A robot vacuum's dust bin lifts out of a well in its top. It needs a cover that comes off for cleaning, lets a hand lift the whole bin, and guides the air when a station sucks the bin empty.

Datum: floor under the robot's centre, y to the rear, z up, in mm.
- Bin: T-shaped, rim at z = 73.4, wall 1.6. Main part x ±79.25, y 28.4 to 64.5; nose x ±47.5, forward to y = 0. Floor at z = 28.
- Lugs on the end walls at y = 46.5 stand out to x = ±80.2, with lower faces at z = 64.
- Well: x ±81.7, y −0.7 to 66.7.
- Ribs under the robot's lid press down at z = 75.2.
- A 4 wide foam ring seals inside the rim.
- A rubber inlet flap hangs at y = 30, hinged at z = 68.4.
- The outlet window is in the rear wall, x −69 to −45, z 47 to 60.5; dust lies on the floor.
- On either side of that window stand a filter guide, x −40 to −35, and a rib on the bin's end wall, inward to x = −72.9 and up to z = 63.4. Both have their front faces at y = 47.
- Vacuum up to 0.2 bar. 100,000 a year.

Suction pushes the cover on to the bin, so its latches only have to hold while the bin is carried. I mould it in ABS with two loop latches on the ends. Each bends about 0.6 mm over 9.4 mm to pass its lug: 1.5 × 1.5 × 0.6/9.4² = 1.5% strain.

The plate is 1.8 mm thick, filling the space between rim and lid ribs. Taken as a strip over the 61 mm depth at the nose, 0.02 N/mm² gives about 17 MPa, well inside ABS. A skirt 3 mm deep backs the foam ring.

A baffle hangs in front of the outlet window down to z = 39. Its edges lap the filter guide and the end wall's rib with gaps of about 0.6 mm, so most of the air must pass through the last 11 mm above the floor, where the dust lies. A rib 5 mm deep carries the rubber flap. Two finger wells, 16 × 23 mm and 9 mm deep, sit a hand's span apart for lifting. A man's thumb is about 23 mm broad, so wells of 17 mm from front to back would be 6 mm too narrow. At 23 mm they run from y = 35 to 58, and their 1.6 mm walls, y = 33.4 to 59.6, stay inside the foam ring, whose inner edges lie at y = 33.0 and 59.9. Their corners are rounded by only 3 mm, so that the walls fill the skirt's corners and the mould needs no sliver of steel between them.

The model, in build123d:

```python
"""Bin cover."""

from functools import cache
from math import radians, tan
from build123d import *

THIN = 1.8
DRAFT = 1
DEEP_DRAFT = 0.6
SEAT_DRAFT = 0.52
LATCH_W, LATCH_LEG, LATCH_T, LATCH_BAR = 12.4, 2.2, 1.5, 2.6  # loop latches: width, width of a leg, thickness, height of the bar
SIDES = (1, -1)  # the robot's left, then its right
WELL_X = 83.5
WELL_Y0 = 25.9
WELL_Y1 = 68.5
NOSE_X = 50
NOSE_Y = -2.5
BIN_TOP = 73.4
BIN_GAP = 0.7
BIN_ENDS = 1.75
BIN_LATCH_Y = 46.5
BIN_LATCH_L = 9.4
FOAM_SQUEEZE = 0.3
BIN_BACK_GAP = 2.2
FILTER_X = 38
FILTER_T = 12
THIN_GASKET = 2
INLET_FLAP_Z = 55
INLET_HINGE_Z = 68.4
PICK_UP_Z = 39


def rect(x0, x1, y0, y1, r=0):
    with BuildSketch() as sketch:
        with Locations(((x0 + x1) / 2, (y0 + y1) / 2)):
            if r:
                RectangleRounded(abs(x1 - x0), abs(y1 - y0), r)
            else:
                Rectangle(abs(x1 - x0), abs(y1 - y0))
    return sketch.sketch


def centred(x, y, w, h, r=0):
    return rect(x - w / 2, x + w / 2, y - h / 2, y + h / 2, r)


def outline(points, r=0):
    """A polygon, rounded by one radius or by one for each corner."""
    with BuildSketch() as sketch:
        Polygon(*points, align=None)
        for point, radius in zip(points, r if isinstance(r, tuple) else [r] * len(points)):
            if radius:
                fillet(sketch.vertices().sort_by_distance((*point, 0))[0], radius)
    return sketch.sketch


def shrunk(sketch, by):
    with BuildSketch() as inner:
        add(sketch)
        offset(amount=-by, kind=Kind.INTERSECTION)
    return inner.sketch


def slope(length, draft=DRAFT):
    return length * tan(radians(draft))


def prism(sketches, start, end, draft=DRAFT, along="z"):
    """Solids from start to end, which narrow toward the end by the draft."""
    plane, way = {"z": (Plane.XY, 1), "y": (Plane.XZ, -1), "x": (Plane.YZ, 1)}[along]
    solids = []
    for face in [f for sketch in (sketches if isinstance(sketches, list) else [sketches]) for f in sketch.faces()]:
        solid = Solid.extrude(face, (0, 0, way * (end - start)))
        if draft:
            sides = [f for f in solid.faces() if abs(f.normal_at().Z) < 0.5]
            solid = solid.draft(sides, Plane((0, 0, 0), z_dir=(0, 0, way * (end - start))), draft)
        solids.append(solid.moved(plane.offset(way * start).location))
    return solids


def pad(*sizes, **words):
    add(prism(*sizes, **words))


def pocket(*sizes, **words):
    add(prism(*sizes, **words), mode=Mode.SUBTRACT)


def cut(solids):
    add(solids, mode=Mode.SUBTRACT)


def latch_window(reach, inside):
    return prism(rect(LATCH_LEG - LATCH_W / 2, LATCH_W / 2 - LATCH_LEG, -inside, 7), -2, reach, DEEP_DRAFT)[0]


def loop_latch(reach):
    """Two legs that bend, and across them a bar with a lead-in, which catches behind a lug. It stands on the origin, with its inner face on y = 0."""
    top = reach + LATCH_BAR
    lean = slope(top, DEEP_DRAFT)
    side = outline([(0, 0), (LATCH_T, 0), (LATCH_T - lean, top), (LATCH_T - lean - 0.5, top), (lean, reach + 0.7)])
    return (prism(side, -LATCH_W, LATCH_W, 0, "x")[0] & prism(centred(0, 0, LATCH_W, 6), 0, top, DEEP_DRAFT)[0]) - latch_window(reach, 1)


def squeezed(thickness):
    return thickness * (1 - FOAM_SQUEEZE)


def bin_plan(inset=0, rear=0, ends=0):
    x, nose, y0, y1, front = WELL_X - inset - ends, NOSE_X - inset, WELL_Y0 + inset, WELL_Y1 - inset - rear, NOSE_Y + inset
    out, into = max(7 - inset, 1.5), 2 + inset
    return outline([(-nose, front), (nose, front), (nose, y0), (x, y0), (x, y1), (-x, y1), (-x, y0), (-nose, y0)], (out, out, into, out, out, out, out, into))


def bin_front(z):
    return WELL_Y0 + BIN_INSET + slope(BIN_TOP - z, DEEP_DRAFT)


BIN_INSET = THIN + BIN_GAP
BIN_REAR = BIN_BACK_GAP - BIN_GAP
BIN_WALL = 1.6
BIN_BACK_Y = WELL_Y1 - BIN_INSET - BIN_REAR - BIN_WALL
COVER_GASKET_W, COVER_GASKET_T = 4, 3
COVER_SKIRT = BIN_INSET + BIN_WALL + COVER_GASKET_W * 0.75
GUIDE_Y = BIN_BACK_Y - FILTER_T - squeezed(THIN_GASKET) - 0.5
INLET_FLAP_Y, BAFFLE_Y = bin_front(INLET_FLAP_Z) + BIN_WALL, GUIDE_Y - 3.2
BIN_LATCHES = [Plane((s * (WELL_X - BIN_INSET - LATCH_T), BIN_LATCH_Y, BIN_TOP), x_dir=(0, s, 0), z_dir=(0, 0, -1)).location for s in SIDES]


def cover_windows():
    return [latch_window(BIN_LATCH_L, 0.2).moved(place) for place in BIN_LATCHES]


@cache
def make_bin_cover():
    grips = [centred(s * 64.5, BIN_LATCH_Y, 16, 23, 3) for s in SIDES]  # as long as a thumb is broad; their walls fill the skirt's corners
    with BuildPart() as part:
        pad(bin_plan(BIN_INSET, BIN_REAR), BIN_TOP, BIN_TOP + THIN, 0)
        pad(bin_plan(COVER_SKIRT, BIN_REAR, BIN_ENDS), BIN_TOP, BIN_TOP - COVER_GASKET_T, DEEP_DRAFT)
        pocket(bin_plan(COVER_SKIRT + 1.6, BIN_REAR, BIN_ENDS), BIN_TOP - COVER_GASKET_T, BIN_TOP, 0)
        add([loop_latch(BIN_LATCH_L).moved(place) for place in BIN_LATCHES])
        cut(cover_windows())
        # Rib of the inlet flap; a baffle before the dust window makes the dock draw from the bin's floor
        pad(rect(6.2 - NOSE_X, NOSE_X - 6.2, INLET_FLAP_Y - 1.5, INLET_FLAP_Y), BIN_TOP, INLET_HINGE_Z, SEAT_DRAFT)
        pad(rect(COVER_SKIRT + BIN_ENDS - WELL_X, 1 - FILTER_X, BAFFLE_Y - 0.9, BAFFLE_Y + 1), BIN_TOP, PICK_UP_Z, SEAT_DRAFT)
        pad([shrunk(g, -1.6) for g in grips], BIN_TOP, BIN_TOP - 9)
        pocket(grips, BIN_TOP + THIN, BIN_TOP - 7.4)
    return part.part


result = make_bin_cover()
```
